Design the striking face of a combat robot's lifting arm; one is needed. It has to slide under a rival that stands 10 mm off the floor, then lift 55 kg on its edge.

The face lies on a welded frame that slopes at 44°. Measure s up the slope from the point 37 mm above the floor, and y from the centre line. The frame supports the face from s 38 upward. The arm's top plate begins at s 230.3. Frame threads, M6, are at s 62 and 195, y ±52. Two frame plates, 6.35 thick, end in tabs 30 long that stand 6.35 above the frame at s 95 and 160, y ±76.8; use them against head-on rams. The opening in the body is 182 wide. Nothing limits the reach ahead of s 0.

Hard blows and a thin leading edge call for wear steel; I use 6.35 mm plate of 450 HB, laser-cut and folded once.

The 44° face runs 38 mm below s 0, then bends to a 43 mm lip at 10°. This slides under a rival better than a steep edge. The lip's underside ends 3 mm above the floor, and a 20° bevel leaves a 1.5 mm edge, so its top is below 5 mm. The inside bend radius is 20 mm, about three times the thickness, because steel this hard cracks on a tight fold.

With 540 N on the edge, up to 114 mm from the frame's support as the arm rises, bending is 62 N m. Across the 176 mm width that is only 52 MPa.

Four slots, with 0.2 mm of play, fit over the tabs and pass a ram into the frame. The countersunk M6 screws hold the panel down, at up to 1.3 kN each.

CAD program (CadQuery, mm):

```python
"""Front panel. Lies with its slope along X and its underside at z = 0; the origin is at the nose, and the lip is folded up below it."""

import math
import cadquery as cq


def polar(radius, angle):
    return radius * math.cos(math.radians(angle)), radius * math.sin(math.radians(angle))


def tan(angle):
    return math.tan(math.radians(angle))


SIDES = (-1, 1)
PLATE = 6.35  # quarter-inch stock for 6 mm plate
PLAY = 0.2  # round a tab in its notch
CLEAR = {3: 3.2, 5: 5.5, 6: 6.6, 8: 9, 10: 10.5}  # clearance holes
SINK_D = {6: 13.44, 8: 17.92}  # ISO 10642 heads
BODY_H = 160
WEDGE = 44
NOSE_X = 5
KNUCKLE_X = NOSE_X + BODY_H / tan(WEDGE)
SLOPE_L = math.hypot(KNUCKLE_X - NOSE_X, BODY_H)
ARM_W = 176
LIP_BEND_R = 20
LIP_BEVEL = 20
LIP_LAND = 1.5
PANEL_GAP = 0.3
LIP_DROP, LIP_L, LIP_SLOPE = 38, 43, 10  # the slope runs on past the nose, so that the lip ends 3 above the floor and gets under an opponent
CHEEK_Y = 80
CHEEK_TABS, CHEEK_TAB = (95, 160), 30  # take a ram's shear off the front panel's screws
TIE_SCREW_Y = 52
FRONT_TIES = (62, 195)
PANEL_SCREWS = [(at, s * TIE_SCREW_Y) for at in FRONT_TIES for s in SIDES]
PANEL_SLOTS = [(at, s * (CHEEK_Y - PLATE / 2)) for at in CHEEK_TABS for s in SIDES]


def panel_slots():
    return cq.Workplane("XY").pushPoints(PANEL_SLOTS).rect(CHEEK_TAB + 2 * PLAY, PLATE + 2 * PLAY)


fold = WEDGE - LIP_SLOPE
x, z = polar(LIP_L, 180 - fold)


def on_lip(along, up):
    """A point of the profile, from the lip's tip: along its underside and up through the plate."""
    (ax, az), (ux, uz) = polar(along, -fold), polar(up, 90 - fold)
    return x - LIP_DROP + ax + ux, z + az + uz


outer_bend = (-LIP_DROP, 0)
inner_bend = (-LIP_DROP + PLATE * tan(fold / 2), PLATE)

result = (
    cq.Workplane("XZ")
    .polyline([
        on_lip(0, 0),
        outer_bend,
        (SLOPE_L - PANEL_GAP, 0),
        (SLOPE_L - PANEL_GAP, PLATE),
        inner_bend,
        on_lip((PLATE - LIP_LAND) / tan(LIP_BEVEL), PLATE),
        on_lip(0, LIP_LAND),
    ])
    .close()
    .extrude(ARM_W / 2, both=True)
    .edges("|Y")
    .edges(cq.selectors.NearestToPointSelector((outer_bend[0], 0, outer_bend[1])))
    .fillet(LIP_BEND_R + PLATE)
    .edges("|Y")
    .edges(cq.selectors.NearestToPointSelector((inner_bend[0], 0, inner_bend[1])))
    .fillet(LIP_BEND_R)
    .cut(panel_slots().extrude(PLATE))
    .copyWorkplane(cq.Workplane("XY", origin=(0, 0, PLATE)))
    .pushPoints(PANEL_SCREWS)
    .cskHole(CLEAR[6], SINK_D[6], 90)
)
```
